An exoskeleton's battery, computer and power board ride in this box on a tapped back plate. Positions are (right, up) in mm from the floor's middle, seen from behind; depth counts from the plate.

- Floor, M4: (±108,-118), (±108,116), (-45,-118), (-5,-118), (-45,-18), (-5,-18), (-91,-1), (-21,-1), (-91,101), (-21,101), (86,-92), (86,-38).
- Floor, M3: (11,-4), (105,-4), (11,96), (105,96), (-110,-83), (-110,-53), (60,-83), (60,-53), (52,102.8), (92,124.2).
- Underside: six M20 glands at right ±18, ±56, ±92, depth 57; 8 mm charge socket at 30, depth 25.
- Top, depth 40: 60 mm fan at -60 with M4 on a 50 mm square; 22 mm stop button at 25; 12 mm switch at 80.
- A lid closes the rear and both sides, with M4 screws at (±100,±134), depth 80.
- Contents reach depth 73. Everything heavy is screwed through to the plate.
- Two a year.

Because the heavy contents are screwed through the floor into the plate, the box only has to enclose them and hold the panel parts. Sheet of 1.5 mm is enough. I choose 5052-H32, which bends round a 1.5 mm inside radius without cracking.

One laser-cut strip, 236 mm wide, takes four bends: floor, top, underside and two lips. The lid closes the sides, so there are no corners to weld. The lips turn inward by 18 mm and carry clinch nuts for the lid in 5.4 mm holes. They are bent first. When the walls follow, each lip's edge stays (77 - 16.5) x sin 45° = 43 mm from the punch's middle plane, so a straight punch 70 mm tall or more clears them.

At 80 mm deep the box clears the leads inside. The gland holes are 20.3 mm and end almost 10 mm short of the nearest bend, so bending doesn't pull them oval. Over the fan I cut seven slots 4.5 mm wide straight into the top, which saves a separate grille.

The part in CadQuery (millimetres):

```python
"""Box."""

import math
import cadquery as cq

BOX_W = 236
BOX_H = 290
BOX_D = 80
BOX_T = 1.5
BOX_LIP = 18
BOX_SCREWS = [(x, y) for x in (-108, 108) for y in (-118, 116)]
LID_SCREWS = [(x, y) for x in (-100, 100) for y in (-134, 134)]
BATTERY = (-25, -68)
BATTERY_SIZE = (160, 75, 50)
BATTERY_PAD_FITTED = 2
BATTERY_POSTS = [(BATTERY[0] + way * (BATTERY_SIZE[0] / 2 + BATTERY_PAD_FITTED + 3), BATTERY[1] + y) for way in (-1, 1) for y in (-15, 15)]
CLAMP_SCREWS = [(BATTERY[0] + x, BATTERY[1] + y) for x in (-20, 20) for y in (-50, 50)]
CONTACTOR = (86, -65)
CONTACTOR_EARS = (-27, 27)
COMPUTER = (-56, 50)
COMPUTER_EARS = [(x, y) for x in (-35, 35) for y in (-51, 51)]
POWER_BOARD = (58, 46)
RESISTOR = (72, 113.5)
RESISTOR_EARS = [(-20, -10.7), (20, 10.7)]
CHARGE_SOCKET = (25, 30)
POWER_HOLES = [(x, y) for x in (-47, 47) for y in (-50, 50)]
PANEL_LEVEL = 40
FAN_X = -60
FAN_PITCH = 50
STOP_BUTTON_X = 25
MAIN_SWITCH_X = 80
GLAND_LEVEL, GLAND_X = 57, {"power left": -92, "can left": -56, "camera": -18, "grip": 18, "can right": 56, "power right": 92}
GLAND_HOLE = 20.3
CLEAR = {3: 3.4, 4: 4.5, 5: 5.5, 6: 6.6, 8: 9}
ALONG_Y = cq.Plane(origin=(0, 0, 0), xDir=(0, 0, 1), normal=(0, 1, 0))  # points are (z, x), levels are y


def shifted(points, by):
    return [(x + by[0], y + by[1]) for x, y in points]


POWER_POSTS = shifted(POWER_HOLES, POWER_BOARD)
BOX_TAPS = {4: BOX_SCREWS + CLAMP_SCREWS + shifted(COMPUTER_EARS, COMPUTER) + shifted([(0, y) for y in CONTACTOR_EARS], CONTACTOR),
            3: POWER_POSTS + BATTERY_POSTS + shifted(RESISTOR_EARS, RESISTOR)}


def rod(d, z0, z1, points=((0, 0),), plane="XY"):
    return cq.Workplane(plane).workplane(offset=z0).pushPoints(points).circle(d / 2).extrude(z1 - z0)


BOX_BEND = 2 * BOX_T
FAN_SCREWS = [(PANEL_LEVEL + z * FAN_PITCH / 2, FAN_X + x * FAN_PITCH / 2) for z in (-1, 1) for x in (-1, 1)]

top = BOX_H / 2
middle = (0, 0, BOX_D / 2)
inside = (
    cq.Workplane("XY", origin=middle)
    .box(BOX_W, BOX_H - 2 * BOX_T, BOX_D - 2 * BOX_T)
    .edges("|X").fillet(BOX_T)
)
opening = cq.Workplane("XY", origin=(0, 0, BOX_D)).box(BOX_W, BOX_H - 2 * BOX_LIP, 2 * BOX_BEND)
box = (
    cq.Workplane("XY", origin=middle)
    .box(BOX_W, BOX_H, BOX_D)
    .edges("|X").fillet(BOX_BEND)
    .cut(inside)
    .cut(opening)
)

for d, points in BOX_TAPS.items():
    box = box.cut(rod(CLEAR[d], 0, BOX_T, points))
box = (
    box
    .cut(rod(5.4, BOX_D - BOX_T, BOX_D, LID_SCREWS))
    .cut(rod(GLAND_HOLE, -top, BOX_T - top, [(GLAND_LEVEL, x) for x in GLAND_X.values()], ALONG_Y))
    .cut(rod(8.2, -top, BOX_T - top, [CHARGE_SOCKET], ALONG_Y))
    .cut(rod(22.3, top - BOX_T, top, [(PANEL_LEVEL, STOP_BUTTON_X)], ALONG_Y))
    .cut(rod(12.2, top - BOX_T, top, [(PANEL_LEVEL, MAIN_SWITCH_X)], ALONG_Y))
    .cut(rod(CLEAR[4], top - BOX_T, top, FAN_SCREWS, ALONG_Y))
)
for k in range(-3, 4):  # fan grille
    slot = (
        cq.Workplane(ALONG_Y)
        .workplane(offset=top)
        .center(PANEL_LEVEL, FAN_X + 7 * k)
        .slot2D(round(2 * math.sqrt(26 ** 2 - (7 * k) ** 2)), 4.5)
        .extrude(-BOX_T)
    )
    box = box.cut(slot)

result = box
```
